A knob at the side of a microscope stage drives the specimen plate fore and aft, and this part carries its 4 mm shaft. The shaft's axis is level, square to the plate's edge and 3 mm below the plate's top. The plate is 4 mm thick, with M2 threads in its edge 7 mm to each side of the axis and 1 mm above it. The pinion, 5.7 mm over its tips and 4 mm long, begins 0.4 mm from the edge. It runs on a rack whose top is 2.25 mm below the axis and which ends 4 mm from the edge. The knob must start at least 25 mm out, beyond other controls. Parts pass over at the level of the plate's top and under at 3.2 mm below the axis. A twist of 0.3 N m puts 118 N on the teeth. 200 a year.

Room above and below settles the height. The block is 6 mm high, flush with the plate's top and ending 3 mm below the axis. That leaves 1 mm of metal over and under the 4 mm bore. The block is brass, milled and nickel plated, with the bore reamed.

The pinion hangs in a notch 9 mm wide and 4.4 mm deep, open towards the plate. Its teeth push 2 mm in front of the bearing, while the bearing behind them is 21.6 mm long, so the shaft can't tilt much under 118 N. Over the rack the underside is cut back to 1.8 mm below the axis, which clears it by 0.45 mm.

A base 19 mm wide and 8 mm deep bolts to the plate's edge with two M2 screws. From there a nose only 7 mm wide carries the bearing out to 26 mm, where the knob can turn clear of the other controls.

The part in CadQuery (millimetres):

```python
"""Pinion block."""

import cadquery as cq

STAGE_SHAFT = 4
DISC_TOP_Z = 118
PLATE_T = 4
PLATE_TOP_Z = DISC_TOP_Z + PLATE_T
FORE_Z = 119
BLOCK_L = 26
BLOCK_NOTCH = 4.4
BLOCK_SCREW_XS = (-7, 7)

top = PLATE_TOP_Z - FORE_Z

half = [(4.5, BLOCK_NOTCH), (4.5, 0), (9.5, 0), (9.5, 8), (3.5, 8), (3.5, BLOCK_L)]
bearing = (
    cq.Workplane("XY")
    .polyline(half + [(-x, y) for x, y in reversed(half)])
    .close()
    .extrude(top, both=True)
)

# the inner corners of the notch and of the shoulders
bearing = (
    bearing.edges("|Z")
    .edges(cq.selectors.BoxSelector((-5, 4, -1), (5, 9, 1)))
    .fillet(1.5)
)

# clears the rack
bearing = bearing.cut(
    cq.Workplane("XY", origin=(0, 0, -top))
    .box(20, BLOCK_NOTCH, top - 1.8, centered=(True, False, False))
)

bearing = (
    bearing.copyWorkplane(cq.Workplane("XZ"))
    .hole(STAGE_SHAFT, BLOCK_L)
    .copyWorkplane(cq.Workplane("XZ"))
    .pushPoints([(x, top - PLATE_T / 2) for x in BLOCK_SCREW_XS])
    .hole(2.2, 8)
)

result = bearing
```
